Inside a 12 mm air cylinder, a ring magnet 11.5 mm across sits on the piston's spigot, and a keeper has to shut it in without disturbing its field. Taking the spigot's flat end as datum (6.3 mm across, 0.1 mm above the magnet), the piston rod's 5.96 mm shoulder bears 2.5 mm ahead of it, and the rod's 3.98 mm pilot passes through. The keeper also carries a snap-on rubber bumper, 10.5 mm across, whose 5.6 mm hole lies in a 0.8 mm lip. At the end of stroke the bumper presses back with 750 N. Build 6,000 a year.

A steel disc would draw the field away from the switches, so the keeper is 6061-T6, turned from bar. The disc is 11.6 mm across: it covers the magnet and clears the bore by 0.2 mm a side.

It is 1.2 mm thick. The bumper's push beyond the spigot is about 670 N at a lever of 1.1 mm; spread round the 6.3 mm support, it bends the disc to roughly 160 MPa, well below this alloy's yield of about 270 MPa.

The remaining 1.3 mm up to the rod's shoulder forms the bumper's nose: a 5.6 mm neck, 0.8 mm long, then a 6.2 mm barb with a chamfer over which the lip snaps. The hole is 4.1 mm, loose on the pilot, because the piston and not the keeper has to centre on the rod.

The part in FreeCAD (millimetres):

```python
"""Magnet keeper. The piston's front half: it shuts the magnet in and carries the front bumper."""

import FreeCAD as App
import Part
from FreeCAD import Vector

PILOT_EDGE = 0.15
COVER_EDGE = 0.2
KEEPER_D, KEEPER_T, KEEPER_HOLE = 11.6, 1.2, 4.1
FRONT_NOSE_D = 5.6
NOSE_L = 1.3
BARB, BEAD_H = 0.3, 0.8  # the bumper's lip snaps in behind the nose's barb


def sunk(d, depth, lead_in):
    """A flat-bottomed hole with a chamfered mouth, going down from the origin."""
    hole = Part.makeCylinder(d / 2, depth, Vector(0, 0, -depth))
    mouth = Part.makeCone(d / 2, d / 2 + lead_in, lead_in, Vector(0, 0, -lead_in))
    return hole.fuse(mouth)


def nose_section(neck):
    """Half the section of a barbed nose that carries a bumper, standing on the origin."""
    r = neck / 2
    points = [
        Vector(0, 0, 0),
        Vector(r, 0, 0),
        Vector(r, 0, BEAD_H),
        Vector(r + BARB, 0, BEAD_H),
        Vector(r + BARB, 0, NOSE_L - COVER_EDGE),
        Vector(r + BARB - COVER_EDGE, 0, NOSE_L),
        Vector(0, 0, NOSE_L),
    ]
    return Part.Face(Part.makePolygon(points + points[:1]))


nose = nose_section(FRONT_NOSE_D).revolve(Vector(0, 0, 0), Vector(0, 0, 1), 360)
nose.translate(Vector(0, 0, KEEPER_T))

keeper = Part.makeCylinder(KEEPER_D / 2, KEEPER_T)
keeper = keeper.makeChamfer(COVER_EDGE, [e for e in keeper.Edges if isinstance(e.Curve, Part.Circle)])
keeper = keeper.fuse(nose).removeSplitter()
hole = sunk(KEEPER_HOLE, KEEPER_T + NOSE_L, PILOT_EDGE)
hole.translate(Vector(0, 0, KEEPER_T + NOSE_L))
keeper = keeper.cut(hole).removeSplitter()

result = keeper
Part.show(result)
```
